One of a pair of facing arms that clamp a PET bottle's neck, it swings 6° shut, presses on a neck of nominal size with 1.2 N m, carries 10.3 N under the bead and must break before the machine does in a jam. From its pivot axis and underside, shut: a journal of 8.94 mm with a bolt flange of 16.5 mm seated 9.5 mm up; a neck of 25.7 ±0.2 mm centred 9 mm left and 43.5 mm ahead, its 28 mm bead resting 2.5 mm up; a cam axis 9 mm left and 33.5 mm behind, the cam 8 mm wide when open and 15.4 mm when shut, 9.5 mm high; and an 11 × 10.5 mm magnet with a 0.7 mm chamfer at the end that goes in first, 17.5 mm ahead and 6.7 mm up, its face 2 mm from the centre line, pushing back with 12 N. The arm slides dry on a steel plate under daily spray, which reaches its underside through 4 mm wide windows in the plate, weighs little, and 2,000 are needed a year.

A rigid tail would turn every neck tolerance into force, so the arm must be its own spring. A slot about 31 mm long leaves a bar beside the cam, about 2.1 mm thick there. The cam overlaps it by 0.25 mm; at an estimated 230 N/mm, less pivot play, that is about 45 N on a nominal neck and roughly 20 N less on the smallest, to be tested.

PPS-GF40 is light, withstands the spray and breaks rather than bends. The volume pays for a mould, with a side core for the magnet. Bore, magnet seat and thrust face are machined, the last to 9.35 mm, which leaves 0.15 mm under the flange.

The jaw is a 2.5 mm lip that fits under the bead. Its seat is relieved by 0.9 mm in the middle, so a pad at each end grips. A rib behind it stiffens the lip and clears the bead. The underside is cored out for even walls and stays open to spray. The cam's land has no draft, so the cam doesn't bear on one edge.

CAD program (CadQuery, mm):

```python
"""Right arm."""

import cadquery as cq
from math import asin, cos, degrees, radians, sin, tan

NECK_D = 25.7
PIVOT_X = 9
NECK_Y = 43.5
GRIP_ANGLE = 6  # each arm, from open to its seat on the neck; the rest of the cam's lift takes up the play and bends bar and arm
CAM_WIDTH = 8
ARM_T, LIP_T, TOE_T = 9.5, 2.5, 7
DRAFT, EDGE_R = 0.6, 0.4  # the mould parts flat, at the underside's edge
BORE_D, BORE_CHAMFER = 9, 0.4  # reamed H7, true to the pads and the cam's land, which keeps the grip's scatter small
THRUST_D, THRUST_Z = 17, 9.35  # spot-faced from the underside's level, under the bolt's flange
INNER_X = -7.1
BAR_T, BAR_WAIST_T, BAR_REAR_T = 2.2, 1.5, 2.1
BAR_Y, LAND_LENGTH = -34, 18  # the land in its middle has no draft, so that the cam bears over its whole height


def bar_x(y, behind=0.0):
    """The spring bar's face, which lies on the cam's flat side when the clamp is open."""
    return (CAM_WIDTH / 2 - PIVOT_X + behind - y * sin(radians(GRIP_ANGLE))) / cos(radians(GRIP_ANGLE))


ARM_OUTLINE = [  # x, y, corner radius
    (INNER_X, 40, 0), (INNER_X, -3.8, 7), (-2.8, -10.6, 14),  # inner side and pivot
    (bar_x(-23, 0.2), -23, 50), (bar_x(BAR_Y, -0.3), BAR_Y, 90), (bar_x(-47, 0.2), -47, 4), (-0.8, -50.2, 4),  # spring bar
    (0.3, -60.3, 1.9), (4.1, -60.3, 1.9), (8.7, -44.5, 20),  # toe
    (8.8, -14.5, 45), (10.9, -3, 25), (12.4, 42.5, 22),  # back
    (8.6, 50.7, 12), (4.1, 54.8, 2.6), (0, 51.2, 0),  # tip
]
SLOT_OUTLINE = [
    (0.1, -15.4, 1), (bar_x(-23.5, BAR_WAIST_T), -23.5, 25), (bar_x(-32, BAR_T), -32, 45), (bar_x(-46.7, BAR_REAR_T), -46.7, 1.6),
    (6, -46.7, 1.6), (1, -33.5, 36), (2.2, -15.4, 1),
]
BLANK_WIDTH = 20.6
TOP_PROFILE = [(-61, ARM_T, 0), (24.5, ARM_T, 4.5), (35.3, 5.9, 18), (56, 4.2, 0)]  # flat, ramp and rib: y, z, radius
TOE_STEP = [(-62, TOE_T, 0), (-49, TOE_T, 1), (-47.6, ARM_T + 1, 0), (-62, ARM_T + 1, 0)]
STEP_R = 0.8
BEVEL_Z, CREASE_R = 7.3, 2
BEVEL_ROWS = [  # y, x on top, x at BEVEL_Z
    (34, 7.1, 12.2), (23, 6.9, 11.8), (12, 6.7, 11.5), (2, 6.5, 11.2), (-6, 5.2, 10.6), (-13, 3.5, 9.7),
    (-22, 2.8, 9.2), (-32, 2.7, 9.1), (-42, 2.9, 9.2), (-52, 3.3, 9.6), (-62, 3.8, 10),
]
NECK_AT = (-PIVOT_X, NECK_Y)
RELIEF_DEPTH, RELIEF_FROM, RELIEF_TO, RELIEF_RAMP = 0.9, -53, 7, 6
PAD_R, TIP_R, NOSE_R = 1.5, 1.6, 1.1
RIB_WALL_AT, RIB_WALL_R, RIB_DRAFT, RIB_ROOT_R = (-8.2, 42.4), 15.3, 1, 0.8  # it clears the bottle's bead by 1.5
RIB_END_Y, RIB_END_R = 51, 1.2
MAGNET_D, MAGNET_Y, MAGNET_Z = 11, 17.5, 6.7
MAGNET_LENGTH = 10.5
MAGNET_X = INNER_X + MAGNET_Z * tan(radians(DRAFT))  # flush with the inner side
MAGNET_SEAT_D, SEAT_CHAMFER = MAGNET_D - 0.03, 0.2  # reamed; the magnet is pressed in cold, down to the floor, and shuts the seat all round
SEAT_FLOOR_D, SEAT_RUN_OUT = 10.7, 0.5
BOSS_D, BOSS_END_X, BOSS_END_DRAFT, BOSS_END_R, BOSS_FOOT_R = 13.2, 5.2, 8, 1, 0.7
POCKET_DRAFT, POCKET_FLOOR_R = 1.5, 1
CHANNEL_FLOOR = [(-45, 5.8, 0), (24, 5.8, 10), (42, 2.8, 0)]  # y, z, radius
CHANNEL_OUTLINE = [
    (9, -2, 25), (10, 42.5, 1.2), (4.5, 29.4, 10), (-3.2, 26.6, 1.2), (-3.2, 24.1, 1.2), (5.3, 24.1, 1), (5.3, 10.4, 1),  # jaw, round the magnet
    (-4.6, 10.4, 1.5), (-4.6, 6.3, 1.5), (6.3, 6.3, 6), (6.3, -6.3, 6), (-1.8, -6.3, 1.4), (0.2, -13, 1.4),  # round the pivot
    (4.1, -13.4, 2), (3.5, -30, 30), (4.3, -38.5, 1.3), (6.9, -38.5, 1.3), (6.9, -14.5, 30),  # tail
]
DIMPLE_OUTLINE, DIMPLE_DEPTH = [(1.1, -49, 1.4), (1.5, -55.5, 1.2), (3.9, -55.5, 1.2), (5.4, -49, 1.4)], 3.5


def polar(radius, angle, centre=(0, 0)):
    return (centre[0] + radius * cos(radians(angle)), centre[1] + radius * sin(radians(angle)))


def nearest(shapes, *points):
    targets = [cq.Vertex.makeVertex(*cq.Vector(point).toTuple()) for point in points]
    return [min(shapes, key=lambda shape: shape.distance(target)) for target in targets]


def polygon_face(points):
    return cq.Face.makeFromWires(cq.Wire.makePolygon(points, close=True))


def rounded(corners):
    """A face through corners (x, y, radius)."""
    face = polygon_face([cq.Vector(x, y, 0) for x, y, _ in corners])
    for x, y, radius in corners:
        if radius:
            face = face.fillet2D(radius, nearest(face.Vertices(), (x, y)))
    return face


def across(corners, x, width):
    """A bar that runs from x along the X axis, with its section through corners (y, z, radius)."""
    section = rounded(corners).moved(cq.Plane.named("YZ", (x, 0, 0)).location)
    return cq.Workplane(obj=cq.Solid.extrudeLinear(section, cq.Vector(width, 0, 0)))


def drafted(face, height, angle, z=0.0):
    """A prism that stands on the face at z and narrows upward by the draft angle.

    The face's outline is of lines and arcs that run smoothly into each other; they give planes and cones.
    """
    inset, up = height * tan(radians(angle)), cq.Vector(0, 0, height)
    sides, rim = [], []
    for edge in face.Edges():
        low = [edge.positionAt(at) for at in (0, 0.5, 1)]
        inward = [edge.tangentAt(at).cross(cq.Vector(0, 0, 1)) for at in (0, 0.5, 1)]
        probe = low[1] + inward[1] * 0.01
        side = 1 if face.distance(cq.Vertex.makeVertex(*probe.toTuple())) < 0.001 else -1
        high = [point + normal * (side * inset) + up for point, normal in zip(low, inward)]
        if edge.geomType() == "LINE":
            sides.append(polygon_face([low[0], low[2], high[2], high[0]]))
            rim.append(cq.Edge.makeLine(high[0], high[2]))
        else:
            centre = edge.arcCenter()
            axis = (low[0] - centre).cross(low[1] - centre)
            wedge = cq.Solid.revolve(
                polygon_face([low[0], high[0], centre + up, centre]), degrees(edge.Length() / edge.radius()), centre, centre + axis)
            sides.extend(cone for cone in wedge.Faces() if cone.geomType() == "CONE")
            rim.append(cq.Edge.makeThreePointArc(*high))
    top = cq.Face.makeFromWires(cq.Wire.assembleEdges(rim))
    prism = cq.Solid.makeSolid(cq.Shell.makeShell([face, top, *sides]))
    return cq.Workplane(obj=prism.translate(cq.Vector(0, 0, z)))


def arm_outline():
    neck_r, relief_r = NECK_D / 2, NECK_D / 2 + RELIEF_DEPTH
    pad_ends = [polar(neck_r, angle, NECK_AT) for angle in (RELIEF_FROM, RELIEF_TO)]
    relief_ends = [polar(relief_r, angle, NECK_AT) for angle in (RELIEF_FROM + RELIEF_RAMP, RELIEF_TO - RELIEF_RAMP)]
    middle = (RELIEF_FROM + RELIEF_TO) / 2
    neck = (
        cq.Workplane("XY")
        .moveTo(*pad_ends[1])
        .threePointArc(polar(neck_r, middle + 180, NECK_AT), pad_ends[0])
        .lineTo(*relief_ends[0])
        .threePointArc(polar(relief_r, middle, NECK_AT), relief_ends[1])
        .close()
    )
    face = rounded(ARM_OUTLINE).cut(cq.Face.makeFromWires(neck.val())).Faces()[0]
    face = face.fillet2D(PAD_R, nearest(face.Vertices(), *pad_ends, *relief_ends))
    face = face.fillet2D(TIP_R, nearest(face.Vertices(), polar(neck_r, 45, NECK_AT)))
    return face.fillet2D(NOSE_R, nearest(face.Vertices(), (INNER_X, NECK_Y - neck_r)))


def bead_room():
    """The room over the lip, for the bottle's bead; the rib is what it leaves."""
    x, y = RIB_WALL_AT
    rib_end = polar(RIB_WALL_R, degrees(asin((RIB_END_Y - y) / RIB_WALL_R)), RIB_WALL_AT)
    right, left, back = x + 2 * RIB_WALL_R, x - RIB_WALL_R, RIB_END_Y + NECK_D / 2
    outline = (
        cq.Workplane("XY")
        .moveTo(*rib_end)
        .lineTo(right, RIB_END_Y)
        .lineTo(right, back)
        .lineTo(left, back)
        .lineTo(left, y)
        .threePointArc(polar(RIB_WALL_R, -70, RIB_WALL_AT), rib_end)
        .close()
    )
    face = cq.Face.makeFromWires(outline.val())
    # All but the rib's end lie clear of the arm
    face = face.fillet2D(RIB_END_R, nearest(face.Vertices(), rib_end, (right, RIB_END_Y), (right, back), (left, back)))
    return drafted(face, ARM_T, -RIB_DRAFT, LIP_T).faces("<Z").edges().fillet(RIB_ROOT_R)


def magnet_boss():
    slope = radians(BOSS_END_DRAFT)
    beyond_end = (
        cq.Workplane(cq.Plane(origin=(BOSS_END_X, MAGNET_Y, ARM_T), xDir=(0, 1, 0), normal=(cos(slope), 0, sin(slope))))
        .rect(4 * BOSS_D, 4 * BOSS_D)
        .extrude(2 * MAGNET_LENGTH)
    )
    return (
        cq.Workplane("YZ", origin=(INNER_X - 1, MAGNET_Y, MAGNET_Z))
        .moveTo(BOSS_D / 2, 0)
        .threePointArc((0, BOSS_D / 2), (-BOSS_D / 2, 0))
        .close()
        .extrude(2 * MAGNET_LENGTH)
        .cut(beyond_end)
        .edges("%ELLIPSE")
        .fillet(BOSS_END_R)
    )


def bevel_cut():
    """What the bevel along the arm's back takes away."""
    sections = []
    for y, top_x, edge_x in BEVEL_ROWS:
        run, fall = edge_x - top_x, ARM_T - BEVEL_Z
        sections.append(cq.Wire.makePolygon([
            cq.Vector(top_x - run / 8, y, ARM_T + fall / 8),
            cq.Vector(top_x + 2.5 * run, y, ARM_T - 2.5 * fall),
            cq.Vector(top_x + 2.5 * run, y, ARM_T + fall / 8),
        ], close=True))
    return cq.Workplane(obj=cq.Solid.makeLoft(sections))


def sharp_edges(part, least=20):
    """Edges whose two faces meet at more than the least angle."""
    shape, sharp = part.val(), []
    for edge in shape.Edges():
        pair = edge.ancestors(shape, "Face").Faces()
        if len(pair) == 2:
            middle = edge.positionAt(0.5)
            if degrees(pair[0].normalAt(middle).getAngle(pair[1].normalAt(middle))) > least:
                sharp.append(edge)
    return sharp


def is_boss_foot(edge):
    centre = edge.Center()
    return (
        abs(centre.z - ARM_T) < 0.01
        and abs(centre.y - MAGNET_Y) < BOSS_D / 2
        and INNER_X < centre.x < BOSS_END_X + 1
    )


def arm_skin():
    """The arm's outer shape, with the slot behind its spring bar."""
    # Top: flat, ramp and rib, the bevel along the back, the step down to the toe, the magnet's boss
    arm = across([(TOP_PROFILE[0][0], 0, 0), *TOP_PROFILE, (TOP_PROFILE[-1][0], 0, 0)], INNER_X - 1, BLANK_WIDTH)
    arm = arm.cut(bevel_cut())
    crease = nearest(arm.edges().vals(), (BEVEL_ROWS[2][1], BEVEL_ROWS[2][0], ARM_T))
    arm = arm.newObject(crease).fillet(CREASE_R)
    arm = arm.cut(across(TOE_STEP, INNER_X - 1, BLANK_WIDTH + 1))
    arm = arm.union(magnet_boss())
    foot = [edge for edge in sharp_edges(arm) if is_boss_foot(edge)]
    arm = arm.newObject(foot).fillet(BOSS_FOOT_R)
    # Outline, jaw and slot
    arm = arm.intersect(drafted(arm_outline(), MAGNET_Z + BOSS_D, DRAFT))
    step = nearest(arm.edges().vals(), (2, TOE_STEP[2][0], ARM_T))
    arm = arm.newObject(step).fillet(STEP_R)
    arm = arm.cut(bead_room())
    arm = arm.cut(drafted(rounded(SLOT_OUTLINE), ARM_T + 1, -DRAFT))
    arm = arm.newObject(sharp_edges(arm)).fillet(EDGE_R)
    # Land for the cam
    land = (
        cq.Workplane("XY")
        .box(1, LAND_LENGTH, ARM_T + 2, centered=(False, True, False))
        .translate((-1, 0, -1))
        .rotate((0, 0, 0), (0, 0, 1), GRIP_ANGLE)
        .translate((bar_x(BAR_Y), BAR_Y, 0))
    )
    return arm.cut(land)


def pocket(outline, depth, floor_r):
    """The room of a pocket that opens downward."""
    return drafted(rounded(outline), depth, POCKET_DRAFT).faces(">Z").edges().fillet(floor_r)


def arm_channel():
    """The room of the channel in the arm's underside; its floor follows the ramp."""
    room = across([(CHANNEL_FLOOR[0][0], 0, 0), *CHANNEL_FLOOR, (CHANNEL_FLOOR[-1][0], 0, 0)], INNER_X, BLANK_WIDTH)
    room = room.intersect(drafted(rounded(CHANNEL_OUTLINE), ARM_T, POCKET_DRAFT))
    floor_edges = [edge for edge in sharp_edges(room) if edge.Center().z > POCKET_FLOOR_R]
    return room.newObject(floor_edges).fillet(POCKET_FLOOR_R)


def arm_body():
    """The right arm, cored out from below, without the magnet's seat and the thrust face."""
    arm = arm_skin().cut(arm_channel()).cut(pocket(DIMPLE_OUTLINE, DIMPLE_DEPTH, POCKET_FLOOR_R))
    return (
        cq.Workplane("XY", origin=(0, 0, ARM_T), obj=arm.val())
        .pushPoints([(0, 0)])
        .cskHole(BORE_D, BORE_D + 2 * (BORE_CHAMFER + ARM_T - THRUST_Z), 90)
    )


def make_right_arm():
    reamed = MAGNET_LENGTH - SEAT_RUN_OUT
    seat = (
        cq.Workplane("XY", origin=(MAGNET_X, MAGNET_Y, MAGNET_Z))
        .polyline([
            (-SEAT_CHAMFER, 0), (-SEAT_CHAMFER, MAGNET_SEAT_D / 2 + 2 * SEAT_CHAMFER), (SEAT_CHAMFER, MAGNET_SEAT_D / 2), (reamed, MAGNET_SEAT_D / 2),
            (reamed, SEAT_FLOOR_D / 2), (MAGNET_LENGTH, SEAT_FLOOR_D / 2), (MAGNET_LENGTH, 0),
        ])
        .close()
        .revolve(360, (0, 0, 0), (1, 0, 0))
    )
    thrust_face = cq.Workplane("XY", origin=(0, 0, THRUST_Z)).circle(THRUST_D / 2).extrude(1)
    return arm_body().cut(seat).cut(thrust_face)


result = make_right_arm()
```
